- A former inside the waist of a lobby robot. It holds about 1 kg of thin body shells in shape and carries two loudspeakers and a power converter, 0.43 kg together.
- Datum: column axis and the plate's underside; x left, y backward.
- Column: 63.5 mm square tube of commercial tolerance. The plate slides down over it and is held by M4 screws in its left and back faces, 15.9 mm below the datum, at −17 and +1 mm along each face.
- Shells: their inside is an oval about 266 x 198 mm.
- Shell supports stand on top, with 2.9 mm screws from below at ±20/±90.
- Loudspeakers on top, M4: ±12/−57 and ±36/−57. Converter on top, M4: 80/±25.
- Two sensor cables rise at −80/±8.
- Dry indoor air; 100 a year.

Since the tube's size varies, the plate must not depend on it. Two tabs are bent down against neighbouring faces of the column, and these alone locate the plate. The opening clears the other two faces by 2 mm. Each tab is 32 mm wide and has two 5 mm holes for M4 screws, which leaves a little adjustment.

The load is under 1.5 kg, so 2.28 mm aluminium 5052-H32 is enough, and this alloy bends without cracking at an inside radius of one gauge. The blank is laser cut with every hole in it, bent twice and anodised.

The outline stays 1 mm or more inside the shells. It is made of straight sides with 40 mm corners, because the supports, not the plate's edge, touch the shells. A 44 mm hole on the side opposite the converter passes the sensor cables.

CAD program (build123d, mm):

```python
"""Waist plate."""

import functools
import math
from build123d import *

PLATE = 6.35
ALLOY = 2.28
SHELL_WALL = 2.5
BOND = 0.15
LEAN = 0.055
SKIRT_PLAY = 0.8  # the skirt's formed wall may come out this much thicker under the hip shells
CLEAR = {2.2: 2.6, 2.5: 2.9, 2.9: 3.4, 3: 3.4, 4: 4.5, 5: 5.5, 6: 6.6, 8: 9}
GOWN = (  # the skirt's outside, and the inside of the shells that lap over it
    (228, 219, 223, 223, 3, 0.22), (275, 203, 203, 203, 2.85, 0.18), (313, 184, 179, 179, 2.7, 0.13), (350, 163, 155, 155, 2.5, 0.08),
    (395, 138, 130, 130, 2.4, 0.03), (441, 116, 110, 110, 2.3), (488, 101, 96, 96, 2.3), (535, 92.5, 88, 88, 2.3), (590, 90.5, 85.5, 85.5, 2.3),
    (625, 98, 88, 88, 2.3), (675, 108.5, 92, 92, 2.3), (770, 126.5, 99, 99, 2.4), (840, 135, 99, 99, 2.4), (880, 125, 92, 92, 2.4),
    (925, 109, 82, 82, 2.4), (1000, 108, 81, 81, 2.4))
CHEST = (
    (915, 116, 89, 89, 2.4), (960, 117, 91, 91, 2.4), (1000, 125, 94, 94, 2.5), (1050, 140, 96, 96, 2.7), (1100, 150, 93, 93, 2.9), (1140, 151, 85, 85, 3),
    (1168, 147, 72, 72, 3), (1186, 128, 59, 59, 2.8), (1195, 88, 50, 50, 2.4), (1202, 52, 44, 44, 2.1), (1214, 40, 40, 40, 2.1), (1230, 40, 40, 40, 2.1))


def pair(x, y=0):
    return [(x, y), (-x, y)]


def shifted(points, x, y):
    return [(u + x, v + y) for u, v in points]


COLUMN = 63.5
BEAM_TOP = 1105
RING_Z = {"Hem": 236, "Knee": 452, "Waist": 820}
TAB_W, TAB_H, TAB_SHIFT, TAB_SCREWS, TAB_WAY, RING_PLAY = 32, 25, -8, pair(9, 17), {"Hem": 1, "Knee": -1, "Waist": -1}, 2
SADDLE_H, SADDLE_DEPTH = 18, 22
CONVERTER_AT, CONVERTER_HOLES = {"Chassis": (0, 20), "Waist": (80, 0)}, [(0, 25), (0, -25)]
SPEAKERS, SPEAKER_HOLES = pair(24, -57), pair(12)
UP = (0, 0, 1)
LEFT = (1, 0, 0)
BACK = (0, 1, 0)
UNDER = (Align.CENTER, Align.CENTER, Align.MAX)
CUT = Mode.SUBTRACT
SIDES = (1, -1)


@functools.cache
def fairing(rows):
    """The run between rows along the outline, and slopes that never overshoot them."""
    rows = [(*row, 0, 0)[:7] for row in rows]
    steps = [math.hypot(b[0] - a[0], max(abs(v - u) for u, v in zip(a[1:4], b[1:4]))) for a, b in zip(rows, rows[1:])]
    rates = [[(v - u) / h for u, v in zip(a, b)] for a, b, h in zip(rows, rows[1:], steps)]
    return rows, steps, [rates[0], *([2 * p * q / (p + q) if p * q > 0 else 0 for p, q in zip(a, b)] for a, b in zip(rates, rates[1:])), rates[-1]]


def row_at(rows, run):
    (rows, steps, slopes), k = fairing(rows), 0
    while k < len(steps) - 1 and run > steps[k]:
        run, k = run - steps[k], k + 1
    t, h = run / steps[k], steps[k]
    return [(1 + 2 * t) * (1 - t) ** 2 * a + t * (1 - t) ** 2 * h * p + t * t * (3 - 2 * t) * b + t * t * (t - 1) * h * q
            for a, b, p, q in zip(rows[k], rows[k + 1], slopes[k], slopes[k + 1])]


def root(rising, low, high):
    for _ in range(36):
        middle = (low + high) / 2
        low, high = (middle, high) if rising(middle) < 0 else (low, middle)
    return low


def run_at(rows, z):
    return root(lambda run: row_at(rows, run)[0] - z, 0, sum(fairing(rows)[1]))


def skin_point(rows, run, turn):
    """A point of the skin, turn radians round from +x. Skins that are formed in halves lean in from their seams."""
    z, half, front, back, n, narrowing, middle = row_at(rows, run)
    c, s = math.cos(turn), math.sin(turn)
    r = (abs(c) ** n + abs(s) ** n) ** (-1 / n)
    y = (back if s > 0 else front) * r * s
    lean = LEAN * (1 - narrowing / GOWN[0][5]) ** 4 if rows in (GOWN, CHEST) else 0
    return Vector(middle + (half * (1 - narrowing * r * s) - lean * abs(y)) * r * c, y, z)


def skin_frame(rows, run, turn, offset=0):
    """The point that stands offset outside the skin, the outward normal and the way up the skin there."""
    point = skin_point(rows, run, turn)
    up = (skin_point(rows, run + 0.01, turn) - point).normalized()
    normal = (skin_point(rows, run, turn + 0.0001) - point).cross(up).normalized()
    return point + normal * offset, normal, up


def round_skin(rows, turn, z, offset=0):
    """A place on a skin, turn degrees round from +x, with its z outward and its y upward."""
    point, normal, _ = skin_frame(rows, run_at(rows, z), math.radians(turn), offset)
    return Location(Plane(point, x_dir=Vector(UP).cross(normal), z_dir=normal))


def on_skin(rows, side, x, z, offset=0):
    """Such a place on the front (side -1) or the back (1)."""
    run = run_at(rows, z)
    return round_skin(rows, math.degrees(side * root(lambda t: x - skin_point(rows, run, side * t).X, 0, math.pi)), z, offset)


def plan(rows, z, inset, turns=(-72, -45, -18, 18, 45, 72)):
    """The outline of a plate that stands inset inside a skin: straight sides with rounded corners."""
    half = [skin_frame(rows, run_at(rows, z), math.radians(turn), -inset)[0] for turn in turns]
    return outline(both_sides([(round(p.X), round(p.Y), 40) for p in half]))


def outline(points):
    """A face through corners (x, y, radius)."""
    with BuildSketch() as sketch:
        with BuildLine():
            Polyline([p[:2] for p in points], close=True)
        make_face()
        for x, y, radius in points:
            if radius:
                fillet(sketch.vertices().sort_by_distance((x, y, 0))[0], radius)
    face = sketch.face()
    return face if face.normal_at().Z > 0 else -face


def both_sides(half):
    return [*((-x, y, r) for x, y, r in half[::-1] if x), *half]


def folded(path, gauge):
    """The section of a sheet that lies to the left of a path, with inside radii of one gauge."""
    points = [Vector(p) for p in path]
    lefts = [Vector(UP).cross(b - a).normalized() for a, b in zip(points, points[1:])]
    near, far = [], []
    for point, a, b in zip(points, [lefts[0], *lefts], [*lefts, lefts[-1]]):
        turn = a.cross(b).Z
        other = point + (a + b) * (gauge / (1 + a.dot(b)))
        radii = (0, 0) if abs(turn) < 1e-6 else (2 * gauge, gauge) if turn > 0 else (gauge, 2 * gauge)
        near.append((point.X, point.Y, radii[0]))
        far.append((other.X, other.Y, radii[1]))
    return outline(near + far[::-1])


def facing(way, at, points=((0, 0),)):
    """Places on the face that looks along way and lies at that coordinate; points give the other two coordinates."""
    k = [abs(v) for v in way].index(1)
    return [Location(Plane((*p[:k], at, *p[k:]), z_dir=way)) for p in points]


def within(frames, places):
    return [frame * place for frame in frames for place in places]


def drill(d, depth, places):
    with Locations(*places):
        Cylinder(d / 2, depth, align=UNDER, mode=CUT)


SKIRT_INSIDE = -SHELL_WALL - SKIRT_PLAY
SADDLES = {
    "Hem": (GOWN, SKIRT_INSIDE, RING_Z["Hem"] + ALLOY, -75, 75, (-60, 60)),
    "Knee": (GOWN, SKIRT_INSIDE, RING_Z["Knee"] + ALLOY, -45, 45, (-34, 34)),
    "Waist": (GOWN, SHELL_WALL + 2 * BOND, RING_Z["Waist"] + ALLOY, -45, 45, (-34, 34)),
    "Left chest": (CHEST, -SHELL_WALL, BEAM_TOP - PLATE - SADDLE_H, 68, 116, (78, 110)),
    "Right chest": (CHEST, -SHELL_WALL, BEAM_TOP - PLATE - SADDLE_H, -116, -68, (-110, -78))}


def saddle_feet(name, sides=(-1,)):
    """Where a saddle is screwed to its plate, in plan."""
    rows, face, z, _, _, (a, b) = SADDLES[name]
    points = [on_skin(rows, side, -side * x, z + SADDLE_H / 2, face - SADDLE_DEPTH / 2).position for side in sides for x in (0.8 * a + 0.2 * b, 0.2 * a + 0.8 * b)]
    return [(round(p.X), round(p.Y)) for p in points]


def patterns(points, centres):
    return [point for centre in centres for point in shifted(points, *centre)]


def through(gauge, *holes):
    """Holes (diameter, points) through a flat that lies on z = 0."""
    for d, points in holes:
        drill(d, gauge, facing(UP, gauge, points))


def tab_screws(name, out):
    points = [(TAB_SHIFT + along, RING_Z[name] + ALLOY / 2 + TAB_WAY[name] * rise) for along, rise in TAB_SCREWS]
    return facing(LEFT, COLUMN / 2 + out, points) + facing(BACK, COLUMN / 2 + out, points)


def ring_plate(name, *holes):
    """A former that slides down the column with play. Its two tabs meet neighbouring faces, so the tube's size doesn't matter."""
    bend, free, relief = COLUMN / 2 + 2 * ALLOY, -COLUMN / 2 - RING_PLAY, 3
    with BuildPart() as plate:
        with BuildSketch():
            add(plan(GOWN, RING_Z[name] + 6, 6 if name != "Waist" else 1))
            add(outline([(free, free, 2), (bend + relief, free, 2), (bend + relief, bend + relief, 2), (free, bend + relief, 2)]), mode=CUT)
        extrude(amount=ALLOY)
        way, face = TAB_WAY[name], ALLOY * (TAB_WAY[name] < 0)
        tab = folded([(COLUMN / 2, ALLOY / 2 + way * TAB_H), (COLUMN / 2, face), (bend + relief + 1, face)][::way], ALLOY)
        for plane in (Plane.XZ.offset(-TAB_SHIFT), Plane.YZ.offset(TAB_SHIFT)):
            extrude(plane * tab, TAB_W / 2, both=True)
        drill(5, ALLOY, within([Pos(0, 0, -RING_Z[name])], tab_screws(name, ALLOY)))
        through(ALLOY, (CLEAR[2.9], saddle_feet(name, SIDES)), *holes)
    return plate.part


result = ring_plate('Waist', (CLEAR[4], patterns(SPEAKER_HOLES, SPEAKERS) + shifted(CONVERTER_HOLES, *CONVERTER_AT['Waist'])), (44, [(-82, 0)]))
```
